The mop cloth of a floor robot is a round, washable pad, built in layers and spinning at up to 179 rpm. This layer forms its upper edge: it must wipe along skirting boards, so that cloth and not the hard pad disc meets the wall.

All layers share the pad's axis. Above lies a fabric backing of 131 mm diameter, to which the layer is attached. A foam disc, 110 mm across and 5 mm thick, fills its middle. Below lies the cloth that mops the floor, and it is attached there too. The hard disc above has a radius of 66.5 mm. The robot's body leaves a radius of 70 mm free.

It is wet in use, rubs on walls and furniture, and goes through the washing machine. There are two pads per robot, so 600,000 a year.

Only the edge of this layer works, as foam fills the middle. So it is a ring of microfibre with a 110 mm hole, 5 mm thick like the foam, and the cloth below lies flat.

The outside is cut into 48 tufts. A plain edge would be stiff and fold under at the wall; separate tufts bend one by one. They start at a radius of 62 mm and narrow from about 4.9 mm to 2.5 mm. The longest reach 68 mm, which is 1.5 mm past the hard disc and 2 mm short of the body. The others end at 67.3 and 66.4 mm.

Between the hole and the tufts a closed band 7 mm wide remains. The backing covers it, and there the layer is sewn to its neighbours, which survives washing better than glue. The whole outline is die-cut from sheet in one stroke.

The part in FreeCAD (millimetres):

```python
"""Pad fringe."""

import math

import FreeCAD as App
import Part
from FreeCAD import Vector

PAD_R = 68


def polar(r, angle, about=(0, 0)):
    return about[0] + r * math.cos(math.radians(angle)), about[1] + r * math.sin(math.radians(angle))


PILE_T = 5
TUFTS = 48
FILLER_D = 110


def pile_outline():
    """The chenille's fringe: tufts of three lengths."""
    return [polar(r, 360 * (k + f) / TUFTS) for k in range(TUFTS) for tip in [PAD_R - (0, 1.6, 0.7)[k % 3]] for r, f in ((PAD_R - 6, -0.3), (tip, -0.14), (tip, 0.14), (PAD_R - 6, 0.3))]


def chenille(hole):
    points = [Vector(x, y, 0) for x, y in pile_outline()]
    pile = Part.Face(Part.makePolygon(points + points[:1])).extrude(Vector(0, 0, PILE_T))
    return pile.cut(Part.makeCylinder(hole / 2, PILE_T))


def make_pad_fringe():
    return chenille(FILLER_D)


result = make_pad_fringe()
Part.show(result)
```
